- One of four pads between a transformer's core and its tank floor. The core also hangs on posts from the cover, which set its height; the pads take up the tolerance below.
- Datum: the tank's lengthwise centre line, y = 0; y runs across the tank.
- Below: the flat steel floor. Above: a steel foot 160 wide and 660 long; two pads share each foot, centred at y = ±150.
- Locating pins stand at y = ±290, in countersinks 56 across. Foot bolts lie at y = ±205.
- Gap when assembled: 12 mm nominal.
- Load: up to a quarter of 6.3 t, so 15.5 kN.
- Hot mineral oil all round, for the unit's whole life.
- 800 a year.

The pad must push back over a range of gaps rather than fix one, so it is rubber, and the oil makes it nitrile. A plain block can be cut by water jet from sheet, with no mould; a laser would char nitrile this thick and give off toxic fumes.

I choose 80 x 80 mm. With the full 15.5 kN this gives 15,500 / 6,400 = 2.4 MPa. The pad covers y = 110 to 190, clear of the bolt at 205 and the pin's countersink, and stays well inside the foot's width when it bulges.

Free thickness is 15 mm, so the nominal 12 mm gap squeezes it by 20%. If the tank comes out a little deeper, the pad still touches; if shallower, it yields further and the cover can still close. A thin, hard pad would lose contact or lift the cover.

The corners have a 5 mm radius. The rubber's stiffness at this squeeze has to be confirmed by a press test.

The part in OpenSCAD (millimetres):

```openscad
// Foot pad, drawn about its own middle, which stands at y = 150 or -150 in the tank; its underside is z = 0.

$fn = 96;

foot_pad = [80, 80, 15];
corner = 5;

module plate(length, width, t, corner = 0) {
    linear_extrude(height = t)
        offset(r = corner)
            square([length - 2 * corner, width - 2 * corner], center = true);
}

plate(foot_pad[0], foot_pad[1], foot_pad[2], corner = corner);
```
